Between a forearm's pivot and its tube run two identical side members; please design them.

Origin: the pivot's axis, on the forearm's centre line. There, a steel hub 32 mm in diameter lies across, 88 mm long. At 195 mm along the forearm stands the face of a steel ring, 76 mm outside and 44 mm inside. On that face sit four M5 nuts, on a 60 mm circle at 45° to the pivot's axis. Both ends are welded. A chain wheel on the hub begins 36.9 mm from the centre line, and the rivet heads of its chain at 32 mm, so stay inside that.

The drive tilts the forearm with up to 150 Nm. If the gripper is caught sideways, 380 N acts across the forearm, parallel to the pivot, 800 mm from it. The arm works in rain. Ten members a year.

The sideways catch is the hard case, since flat plates are weak across their thickness. I set the pair 48 mm apart inside and cut them 5 mm thick, so they land on the ring, and their outsides, 29 mm from the centre line, pass the chain's rivet heads by 3 mm.

Each is 30 mm wide, which passes the nuts by about 2 mm. Round the hub it grows to a 48 mm disc with a 32.2 mm hole, leaving 8 mm of metal for the weld, and 20 mm fillets lead into the straight part. A slot of 100 × 10 mm lies along the middle.

The weakest section is the slot's end toward the ring. There, 380 N sideways gives about 50 MPa of direct stress and 129 MPa of bending, 179 MPa in all, below the 235 MPa yield of mild steel. Tilting, at 75 Nm each, gives at most 104 MPa.

The outline is flat, so the laser cuts it complete. It is zinc plated after welding.

The model, in build123d:

```python
"""Yoke link, drawn flat: x runs along the forearm from the pivot's axis, and z = 0 is the inside face, 24 mm from the centre line."""

from build123d import *

YOKE_HUB_D = 32
YOKE_W = 30
YOKE_T = 5
YOKE_L = 195
WELD_PLAY = 0.2
UNDER = (Align.CENTER, Align.CENTER, Align.MAX)


def on(frame, spots, z=0, turn=Rot()):
    return [frame * Pos(x, y, z) * turn for x, y in spots]


def holes(diameter, spots, plane=Plane.XY, depth=None):
    """Holes through the piece, or so deep below the plane."""
    with Locations(*on(plane.location, spots)):
        if depth:
            Cylinder(diameter / 2, depth, align=UNDER, mode=Mode.SUBTRACT)
        else:
            Hole(diameter / 2)


with BuildPart() as link:
    with BuildSketch() as outline:
        Circle(YOKE_HUB_D / 2 + 8)
        Rectangle(YOKE_L, YOKE_W, align=(Align.MIN, Align.CENTER))
        fillet(outline.vertices().filter_by(lambda v: 0 < v.X < YOKE_L / 2), 20)
        with Locations((0.6 * YOKE_L, 0)):
            SlotOverall(100, 10, mode=Mode.SUBTRACT)
    extrude(amount=YOKE_T)
    holes(YOKE_HUB_D + WELD_PLAY, [(0, 0)])

result = link.part
```
